A battery cable is bolted to the outside of an inverter's panel, and this part takes its 74 A through to a copper bar inside; 6,000 are needed a year. It sits in a moulded hexagon pocket, 17.3 mm across flats and 5 deep, over a 12.2 mm hole; measured inward from the pocket's floor come a brass sleeve 14.4 long with an 8.2 bore, the 2 mm bar, a 2 mm washer and a 6.8 mm M8 nut, tightened to 6 kN. Outside go a lug with an 8.4 hole, up to 3 mm thick, washers totalling 3.6 mm and another M8 nut; the lug must lie clear of the plastic and may be pulled sideways with 135 N.

Both nuts are tightened from one side only, so the part must hold itself against turning. I start from 17 mm hexagon bar in free-cutting brass C360, which conducts and threads well. It is turned to M8 at both ends and nickel plated, and the hexagon that is left between them fills the pocket.

- The collar is 7 mm long in a 5 mm pocket, so the lug lies on metal, 2 mm clear of the plastic. Its faces are 16 mm across and its corners are turned off.
- The inner thread is 28 mm long. The stack takes 14.4 + 2 + 2 + 6.8 = 25.2 mm.
- The outer thread is 15 mm long, for 3 + 3.6 + 6.8 = 13.4 mm.

The clamp loads the thread to 6,000 / 36.6 = 164 MPa. The cable's pull, taken at the very tip, gives 135 × 15 / 26.6 = 76 MPa at the thread's root. Half-hard bar bears both.

The model, in build123d:

```python
"""Battery stud. z = 0 is the face that the lug lies on, 7 mm out from the pocket's floor; +z points outward, away from the panel."""

from build123d import *

STUD_D, STUD_HEX, STUD_COLLAR, STUD_OUT, STUD_IN, STUD_CHAMFER = 8, 17, 7, 15, 28, 0.8
STUD_FACE, STUD_BEVEL = 16, (2, 1)  # the collar's flat faces, and how far out and back its corners are turned off
ON_FLOOR, HANGING = (Align.CENTER, Align.CENTER, Align.MIN), (Align.CENTER, Align.CENTER, Align.MAX)

with BuildPart() as stud:
    with BuildSketch(Plane.XZ):
        r, (out, back) = STUD_FACE / 2, STUD_BEVEL
        Polygon((0, 0), (0, -STUD_COLLAR), (r, -STUD_COLLAR), (r + out, back - STUD_COLLAR), (r + out, -back), (r, 0), align=None)
    revolve(axis=Axis.Z)
    with BuildSketch():
        RegularPolygon(STUD_HEX / 2, 6, major_radius=False)
    extrude(amount=-STUD_COLLAR, mode=Mode.INTERSECT)
    Cylinder(STUD_D / 2, STUD_OUT, align=ON_FLOOR)
    Cylinder(STUD_D / 2, STUD_COLLAR + STUD_IN, align=HANGING)
    ends = stud.edges().filter_by(GeomType.CIRCLE).sort_by(Axis.Z)
    chamfer([ends[0], ends[-1]], STUD_CHAMFER)

result = stud.part
```
